Behind a fan's motor, this part holds the greased gears that swing the head. From the centre of the motor's rear face (x sideways, y rearward, z up), it mounts on M4 holes at x 22, z -13 and x -4, z 22, round a boss 11.6 mm across; a worm on the shaft drives a wheel 33.6 mm across on an upright 10 mm spindle at x -19.2, y 20, which also slides up 4 mm until its 12.5 mm collar, resting with its top at z -18, is stopped. A crank gear, its bore drafted from 10.3 mm at the top to 10 mm at the bottom, turns about x 4, y 20 between z -20.3 and -36, and its link can pull sideways with 130 N at z -42. A flat lid closes the top at z 8, and the motor's cover, screwed on at x 0, z -8.4, y 51, leaves a 43 mm radius about a line 6 mm below the shaft; 100,000 a year.

Bearings, grease tray and bracket become one moulding in PA6-GF30, stiff enough to keep the gears in mesh.

The open tray has walls of about 2.2 mm and a flange that bolts to the motor. Below its floor, a boss with a 10.3 mm bore guides the spindle. The boss ends at z -14, where it stops the collar after 4 mm.

The crank's post is the critical spot. It is 9.8 mm thick at its tip and, with the draft, 10.1 mm at its root. It starts at z -19.5, so 130 N acts 22.7 mm below its root: 2.95 N m on 100 mm³ is 29.5 MPa. A post straight from the thin floor would bend the floor, so it stands on a hollow cone that widens to about 22 mm. A strut ties the cone to the lug of the lower motor screw.

A long boss at the rear takes the cover's screw. One slide forms the face toward the motor, another that screw's hole.

CAD program (OpenSCAD, mm):

```openscad
// Gear case. The origin is on the shaft's axis, 26 mm ahead of the motor's rear face; y runs rearward, z up.

$fn = 96;
eps = 0.01;

DRAFT = 0.5;
WALL = 2.4;
PLAY = 0.3;
PILOT = [[2.2, 1.7], [2.9, 2.3], [3.5, 2.8], [4.2, 3.3]]; // holes for tapping screws
GATE_SINK = 0.8; // room for a gate's scar where a piece runs past another
CENTRE = [[0, 0]];

MOTOR_REAR = 26;
CASE_SCREWS = [[22, -13], [-4, 22]];
MODULE = 0.8;
WORM_R = 3.2;
WHEEL_TEETH = 40;
PINION_TEETH = 12;
CRANK_TEETH = 46;
WHEEL = [-WORM_R - MODULE * WHEEL_TEETH / 2, 46];
CRANK = [WHEEL[0] + MODULE * (PINION_TEETH + CRANK_TEETH) / 2, WHEEL[1]];
CASE_LEFT = -39.4;
CASE_RIGHT = 16;
CASE_REAR = 66.4;
CASE_FLOOR = -6;
CASE_TOP = 8;
FLANGE_T = 2.2;
CASE_UNDER = CASE_FLOOR - WALL;
LID_SCREWS = [[12, 35], [-35.2, 62.2]];
LUG_RIGHT = 28;
LUG_BOTTOM = CASE_SCREWS[0][1] - 5.5;
SPINDLE_D = 10;
PINION_TOP = -20;
KNOB_LIFT = 4;
POST_D = 10;
POST_END = -36;
POST_PLAY = 0.2;
CRANK_TOP = PINION_TOP - PLAY;
POST_ROOT = CRANK_TOP + GATE_SINK;
CONE_D = 13; // the hollow cone that carries the post
CONE_ANGLE = 23;
TAIL = -77;

// Round bosses, d across at the tip and wider by the draft toward the root.
module boss(spots, d, tip, root, draft = DRAFT) {
    wide = d / 2 + abs(root - tip) * tan(draft);
    for (p = spots)
        translate([p[0], p[1], min(tip, root)])
            cylinder(h = abs(root - tip),
                     r1 = tip < root ? d / 2 : wide,
                     r2 = tip < root ? wide : d / 2);
}

// Round holes, d across at the floor, running out through the mouth.
module hole(spots, d, floor, mouth, draft = 0) {
    boss(spots, d, floor, mouth + sign(mouth - floor) * eps, draft);
}

// Cored holes for tapping screws.
module pilot(spots, screw_d, floor, mouth) {
    hole(spots, lookup(screw_d, PILOT) - 0.1, floor, mouth, DRAFT);
}

// Extrudes a convex outline upward, narrowing by the draft.
module drafted(h) {
    hull() {
        linear_extrude(eps) children();
        translate([0, 0, h - eps])
            linear_extrude(eps)
                offset(delta = -h * tan(DRAFT)) children();
    }
}

// Hangs a drafted extrusion from the height top down to bottom.
module drafted_down(top, bottom) {
    translate([0, 0, top + eps])
        mirror([0, 0, 1])
            drafted(top + eps - bottom) children();
}

module case_outline(inset = 0) {
    left = CASE_LEFT + inset;
    right = CASE_RIGHT - inset;
    front = MOTOR_REAR + inset;
    rear = CASE_REAR - inset;
    r = 5 - inset;
    hull() {
        translate([left, front]) square([right - left, rear - r - front]);
        for (x = [left + r, right - r])
            translate([x, rear - r]) circle(r);
    }
}

// The rear face of the case's flange, drafted both ways from the case's underside.
function flange_back(z) =
    MOTOR_REAR + FLANGE_T - (CASE_UNDER + abs(z - CASE_UNDER)) * tan(DRAFT);

face = MOTOR_REAR + FLANGE_T;
lug = flange_back(CASE_UNDER);
strut = CASE_RIGHT - WALL;
foot = strut + (strut - CRANK[0]) / (CRANK[1] - lug); // the strut starts 1 mm inside the lug

// a lug for the lower screw, and a strut from it to the crank's post
module bracket() {
    difference() {
        union() {
            drafted_down(CASE_UNDER, LUG_BOTTOM)
                translate([strut + 0.5, MOTOR_REAR - 1])
                    square([LUG_RIGHT - strut - 0.5, lug - MOTOR_REAR + 1]);
            // the lug's left end runs on into the strut
            drafted_down(CASE_UNDER, LUG_BOTTOM)
                translate([strut, MOTOR_REAR - 1])
                    square([1, lug - MOTOR_REAR + 2]);
            drafted_down(CASE_UNDER, LUG_BOTTOM)
                polygon([[foot, lug - 1], [foot + WALL, lug - 1], [CRANK[0] + WALL, CRANK[1]], CRANK]);
        }
        translate([-100, MOTOR_REAR - 10, -100]) cube([200, 10, 200]);
    }
}

module flange_outline() {
    bottom_left = [CASE_LEFT, CASE_UNDER];
    bottom_right = [LUG_RIGHT, CASE_UNDER];
    top_left = [CASE_LEFT + 0.3, CASE_TOP];
    // the upper corners are round, these three stay sharp
    hull() {
        offset(r = 4) offset(delta = -4)
            polygon([bottom_left, bottom_right, [27, 7], [0, 29], [-9, 29], top_left]);
        polygon([bottom_left, bottom_right, top_left]);
    }
}

// bolts to the motor
module flange() {
    difference() {
        translate([0, face + 1, 0])
            rotate([90, 0, 0])
                linear_extrude(FLANGE_T + 1) flange_outline();
        translate([0, face, 0])
            rotate([DRAFT, 0, 0])
                translate([-100, 0, -100]) cube([200, 10, 200]);
    }
}

module cavity() {
    drafted_down(CASE_TOP, CASE_FLOOR) case_outline(2.2);
}

module case() {
    difference() {
        union() {
            difference() {
                union() {
                    flange();
                    translate([0, 0, CASE_UNDER])
                        drafted(CASE_TOP - CASE_UNDER) case_outline();
                }
                cavity();
            }
            boss(LID_SCREWS, 6.2, CASE_TOP, CASE_FLOOR - eps);
            boss([WHEEL], SPINDLE_D + 5, PINION_TOP + 2 + KNOB_LIFT, CASE_UNDER + eps);
            bracket();
            boss([CRANK], CONE_D, POST_ROOT, CASE_UNDER + eps, CONE_ANGLE);
            boss([CRANK], POST_D - POST_PLAY, POST_END, POST_ROOT + eps);
            rotate([90, 0, 0])
                boss([[0, CASE_UNDER]], 7, TAIL, -CASE_REAR + 1.5, 0);
        }
        pilot(LID_SCREWS, 2.9, CASE_FLOOR, CASE_TOP);
        hole([WHEEL], SPINDLE_D + PLAY, PINION_TOP, CASE_FLOOR);
        hole([CRANK], CONE_D - 2 * WALL, POST_ROOT + WALL, CASE_FLOOR, CONE_ANGLE);
        pilot([CRANK], 3.5, POST_ROOT, POST_END);
        rotate([90, 0, 0]) {
            pilot([[0, CASE_UNDER]], 3.5, -CASE_REAR, TAIL);
            hole(CENTRE, 11.8, -MOTOR_REAR + eps, -face - 1);
            hole(CASE_SCREWS, 4.4, -MOTOR_REAR + eps, -face - 1);
        }
    }
}

case();
```
